- This piece joins the upper end of a camera handle to a ring arm and passes power.
- Datum: thread axis, z = 0 at the shoulder that the arm seats on, z outward, y rearward.
- Arm: M28 × 1.5 collar reaching z 7; two pins needing 3 mm holes, 3 deep, at x ±10.5.
- Contact set: Ø15.9 × 3.5, flush with the outer end; its solder tails and leads pass inward within Ø10.
- Handle body: outline two half rounds of 16.5 mm radius, centres 8 apart in y; end face at z −3; hollow inside x ±11.5 and behind y −7.5; M2 threads at x ±13.5, y ±4.5.
- Plastic covers wrap front and rear beyond y ±10.5, up to z 0. Their inside is two half rounds of 15 mm radius, centres 8 apart. The rear one takes 1.7 mm screws at x ±3.5, y 15.5.
- Load: 70 N in any direction. Outdoors.
- 3,000 a year.

A thread that is screwed on and off outdoors wants metal: 6061-T6, turned from bar, milled from both sides and anodised. A relief 2.5 mm wide and 25.8 mm across lets the threading tool run out.

The M2 holes lie 14.2 mm from the axis, right at the thread's edge. Their heads therefore sit in 4.2 mm slots milled through the thread and 2.1 mm into the 3 mm flange. The thread is interrupted at four places, which we accept. A straight pull of 70 N puts 17.5 N on each screw.

The flange fills the body's outline between the covers, with 0.1 mm to each seam. Beyond that it steps in to 14.6 mm radius to pass inside them. A spigot 1.5 mm high and 22.7 mm wide centres the piece sideways in the hollow with 0.15 mm of play a side. The contact set rests on a shoulder round the 10 mm lead bore.

The part in FreeCAD (millimetres):

```python
"""Top end."""

import FreeCAD as App
import Part
from FreeCAD import Vector

RADIUS, FLAT = 16.5, 8
FLANGE_T = 3
SEAM_Y = 10.5  # the front and rear covers sit on the body this far from the axis
GAP = 0.2
ROOM_X = 11.5
WEB_T = 3
WEB_Y = WEB_T - SEAM_Y
M2_CLEAR = 2.4
TAPPING_CLEAR = 2
THREAD_D = 28
THREAD_L = 7
RELIEF_D = 25.8
RELIEF_W = 2.5
THREAD_CHAMFER = 1
PIN_X, PIN_D, PIN_DEPTH = 10.5, 3, 3
END_SCREWS = [(x, y) for x in (-13.5, 13.5) for y in (-4.5, 4.5)]
END_SLOT_D = 4.2
END_BORE_DEPTH = 2.1
HOUSING_SCREWS, HOUSING_BORE_D, HOUSING_BORE_DEPTH = [(-3.5, 15.5), (3.5, 15.5)], 3.5, 1.5
RECESS_R, TOP_SPIGOT_H, SPIGOT_PLAY = 14.6, 1.5, 0.15  # the play covers the extrusion's tolerance
INSULATOR_D, INSULATOR_H, WIRE_BORE_D = 16, 3.5, 10
THROUGH = 20  # longer than the whole part is high


def centred_box(x, y, z, bottom):
    return Part.makeBox(x, y, z, Vector(-x / 2, -y / 2, bottom))


def hole(x, y, top, diameter, depth):
    """Cutter that goes down from top."""
    return Part.makeCylinder(diameter / 2, depth, Vector(x, y, top - depth))


def cbore_hole(x, y, top, diameter, bore_d, bore_depth):
    """Cutter for a through hole, counterbored from top."""
    return hole(x, y, top, diameter, THROUGH).fuse(hole(x, y, top, bore_d, bore_depth))


def oval(radius):
    """Oval plate of the flange's thickness, its top on z = 0."""
    y, z = FLAT / 2, -FLANGE_T
    a, b = Vector(radius, y, z), Vector(-radius, y, z)
    c, d = Vector(-radius, -y, z), Vector(radius, -y, z)
    outline = Part.Wire([
        Part.Arc(a, Vector(0, y + radius, z), b).toShape(),
        Part.LineSegment(b, c).toShape(),
        Part.Arc(c, Vector(0, -y - radius, z), d).toShape(),
        Part.LineSegment(d, a).toShape(),
    ])
    return Part.Face(outline).extrude(Vector(0, 0, FLANGE_T))


def end_profile():
    """Half section of an end's threaded boss, which stands on z = 0."""
    r = THREAD_D / 2
    return [(RELIEF_D / 2, 0), (RELIEF_D / 2, RELIEF_W), (r, RELIEF_W), (r, THREAD_L - THREAD_CHAMFER), (r - THREAD_CHAMFER, THREAD_L)]


def threaded_end(flange, spigot, screws):
    points = [(0, 0), *end_profile(), (0, THREAD_L), (0, 0)]
    section = Part.Face(Part.makePolygon([Vector(x, 0, z) for x, z in points]))
    boss = section.revolve(Vector(0, 0, 0), Vector(0, 0, 1), 360)
    body = boss.multiFuse([flange, spigot]).removeSplitter()
    cutters = [cbore_hole(0, 0, THREAD_L, WIRE_BORE_D, INSULATOR_D, INSULATOR_H)]
    cutters += [hole(x, 0, THREAD_L, PIN_D, PIN_DEPTH) for x in (-PIN_X, PIN_X)]
    cutters += [
        cbore_hole(x, y, THREAD_L, M2_CLEAR, END_SLOT_D, THREAD_L + END_BORE_DEPTH)
        for x, y in screws
    ]
    for cutter in cutters:
        body = body.cut(cutter)
    return body


def top_flange():
    """Set back at front and rear, where the covers wrap round it."""
    between_seams = centred_box(3 * RADIUS, 2 * SEAM_Y - GAP, 3 * FLANGE_T, -1.5 * FLANGE_T)
    return oval(RADIUS).common(between_seams).fuse(oval(RECESS_R)).removeSplitter()


def top_spigot():
    block = centred_box(
        2 * (ROOM_X - SPIGOT_PLAY),
        2 * (-WEB_Y - SPIGOT_PLAY),
        TOP_SPIGOT_H,
        -FLANGE_T - TOP_SPIGOT_H,
    )
    upright = [e for e in block.Edges if e.BoundBox.ZLength > TOP_SPIGOT_H / 2]
    return block.makeFillet(1, upright)


result = threaded_end(top_flange(), top_spigot(), END_SCREWS)
for x, y in HOUSING_SCREWS:
    result = result.cut(cbore_hole(x, y, 0, TAPPING_CLEAR, HOUSING_BORE_D, HOUSING_BORE_DEPTH))
result = result.removeSplitter()
Part.show(result)
```
